This threaded stop ends a pipette's measuring stroke, and the user turns it to trim the dose. Each mm of stroke is 6.25 µL. Heights are from a shoulder in the fixed tube around it.

- Tube: M12 x 1 thread from -8.6 to 0 mm; above it a bore of 15.6 mm, widening to 16 mm at +21.4 mm.
- A 10.6 mm collar lands at +2.4 mm with up to 6.2 N; a 7 mm clip passes on through.
- A spring, 13.9 mm outside and 11.9 mm inside, presses down at +21.8 mm with 10.6 N.
- A fixed ring above starts at +22.4 mm.
- Two sprung noses at +1 to +2.8 mm reach in to 7.07 mm radius, 86.4° to either side of the pointer.
- Pointer tip at +6.4 mm; pin hole at +18.4 mm.
- Trim: at least 1.5 µL each way, steps up to 0.3 µL, readable.
- Steam at 121 °C.
- 20,000 a year.

The trim step sets the number of clicks. With 25 a turn, 1 mm of pitch gives 0.04 mm, or 0.25 µL; 20 would give 0.31 µL, over the limit. Eight ticks each way cover 2 µL. There is one flute for each click, so a pin levers it round step by step.

The collar lands on a floor inside a cup, whose 8 mm hole lets the clip through. Spring and collar both press downward, so the thread stays on one flank and the stop does not shift.

A journal in the upper half runs 0.08 mm clear of the tube and steadies the end above the thread. The part meets its end stops 0.4 mm down and 0.6 mm up, outside the 0.32 mm that the scale uses.

It is moulded in PEI, which stays stiff in the steam. Diameters grow upward to the journal, so click notches and ticks draw downward, and the flutes above it draw upward.

The model, in build123d:

```python
"""Adjuster, upright. Its origin is its lower end, 7.6 mm below the tube's shoulder when set to zero.
The Z_ constants are heights above the pipette's lower end, where that shoulder is at 167.6."""

from math import radians, tan
from build123d import *

DRAFT = 0.6
SLOPE = tan(radians(DRAFT))
UP = (Align.CENTER, Align.CENTER, Align.MIN)
Z_WINDOW = 175
Z_ADJUSTER = 160
Z_STOP = 170
Z_JOURNAL = 182
Z_SCREW = 190
WINDOW_H = 6
ADJUSTER_D = 12
THREAD_L = 8
TICKS, CLICKS = 8, 25  # ticks each way, and clicks a turn; each is 0.04 mm, 0.25 µL
TICK_ANGLE = 360 / CLICKS
TRIM_DOWN, TRIM_UP = 0.4, 0.6  # the adjuster's way to its stops; the scale spans 0.32 each way
Z_CHAMBER = Z_ADJUSTER + THREAD_L - TRIM_DOWN
NOTCH_R = 7
NOTCH_DEPTH = 0.3
CHAMBER_R = 7.8


def profile(*points, rounds=()):
    """A half section (radius, height) to revolve; rounds are (index of a point, radius)."""
    with BuildSketch(Plane.XZ) as section:
        Polygon(*points, align=None)
        for k, radius in rounds:
            fillet(section.vertices().sort_by_distance((*points[k], 0))[0], radius)
    return section.sketch


def chamber_r(z):
    return CHAMBER_R + (z - Z_CHAMBER) * SLOPE


def flutes(r, low, top):
    """Notches round a ring, for the pin that turns it."""
    with BuildPart() as notches:
        with Locations((0, 0, low)), PolarLocations(r, CLICKS):
            Cone(0.55, 0.63, top - low, align=UP)
    return notches.part


stop, scale, band, top = (z - Z_ADJUSTER for z in (Z_STOP, Z_WINDOW - WINDOW_H / 2, Z_JOURNAL, Z_SCREW - TRIM_UP))
r, crest, journal = ADJUSTER_D / 2, NOTCH_R + NOTCH_DEPTH, chamber_r(Z_JOURNAL) - 0.08
with BuildPart() as adjuster:
    revolve(profile((4.1, 0), (r - 0.5, 0), (r, 0.5), (r, THREAD_L), (crest - 0.03, THREAD_L), (crest + 0.03, scale), (7.55, scale), (7.65, band - 3),
                    (journal - 0.04, band - 2.5), (journal, band), (7.68, band), (7.6, top), (5.86, top), (5.65, stop), (4, stop), rounds=[(13, 0.3)]), Axis.Z)
    add(flutes(7.65, band, top), mode=Mode.SUBTRACT)
    with BuildSketch(Plane.XY.offset(THREAD_L)):
        with PolarLocations(NOTCH_R + 0.5, CLICKS):
            RegularPolygon(0.5, 4)
    extrude(amount=3.5, taper=DRAFT, mode=Mode.SUBTRACT)
    for k in range(-TICKS, TICKS + 1):
        with BuildSketch(Plane(Rot(Z=k * TICK_ANGLE) * Pos(crest + 0.45, 0, scale))):
            RegularPolygon(0.4, 4)
        extrude(amount=3 if k % 4 else 4 if k else 5.5, taper=DRAFT, mode=Mode.SUBTRACT)

result = adjuster.part
```
